Along each side of a wheeled robot's frame runs a rail that ties four cross beams together and carries a rear wheel. Measured from the frame's rear end, the 40 mm square beams butt against the rail's inner face at 20, 82, 262 and 692 mm; a sheet body panel lies against its outer face, 40 mm further out, held by M6 screws at 20 and 692 mm at mid-height. The wheel's mounting plate is welded under the rail, centred at 172 mm, and pushes up with 3.1 kN in a jolt, while posts stand on the rail at 20 and 692 mm. The wheel's middle is 160 mm outboard of the rail's outer face, and two gussets brace the plate to the beams at 82 and 262 mm. We build 200 robots a year with two rails each, for outdoor use in wet concrete.

Four beams, two posts and a wheel plate all have to be welded to this rail, so it needs flat faces on every side. Square box tube, 40 × 40 × 3 in S235, gives them and matches the cross beams' height. It is sawn to 712 mm, flush with the outer faces of the end beams.

The wheel pushes midway between two cross beams 180 mm apart. As a simple beam, the rail sees 3,100 × 180/4 = 140 N m, about 29 MPa. The push also acts 180 mm outboard of the rail's middle, a twist of 3,100 × 180 = 558 N m. The gussets lead it into the cross beams; if the rail took it all, half toward each beam, that would add 34 MPa of shear. Together this makes 66 MPa, against a yield of 235 MPa.

A thread cut in the 3 mm wall would give an M6 screw only three turns. Two 9 mm holes in the outer wall take rivet nuts instead, set after powder coating. They lie 20 mm from each end, so the rail is symmetrical and one piece fits either side of the robot.

CAD program (CadQuery, mm):

```python
"""Side rail, along y about its middle: its rear end is at y = -356, its outer wall toward +x. FRAME_BACK and RAIL_END count from the rear axle."""

import cadquery as cq

TUBE = 40
TUBE_WALL = 3
TUBE_CORNER = 5
RIVET_NUT = {4: (6, 10.5), 6: (9, 14)}  # hole, length
FRAME_BACK = -172
RAIL_END = 540
BACK_Y = FRAME_BACK + TUBE / 2
MID_Y = RAIL_END - TUBE / 2


def box_section(width, height, length, wall=TUBE_WALL, corner=TUBE_CORNER):
    outer = cq.Workplane().box(width, length, height).edges("|Y").fillet(corner)
    inner = (
        cq.Workplane()
        .box(width - 2 * wall, length, height - 2 * wall)
        .edges("|Y")
        .fillet(corner - wall)
    )
    return outer.cut(inner)


RAIL_Y = (FRAME_BACK + RAIL_END) / 2

holes = (
    cq.Workplane("YZ", origin=(TUBE / 2, 0, 0))
    .pushPoints([(y - RAIL_Y, 0) for y in (BACK_Y, MID_Y)])
    .circle(RIVET_NUT[6][0] / 2)
    .extrude(-TUBE_WALL)
)

tube = box_section(TUBE, TUBE, RAIL_END - FRAME_BACK).cut(holes)

result = tube
```
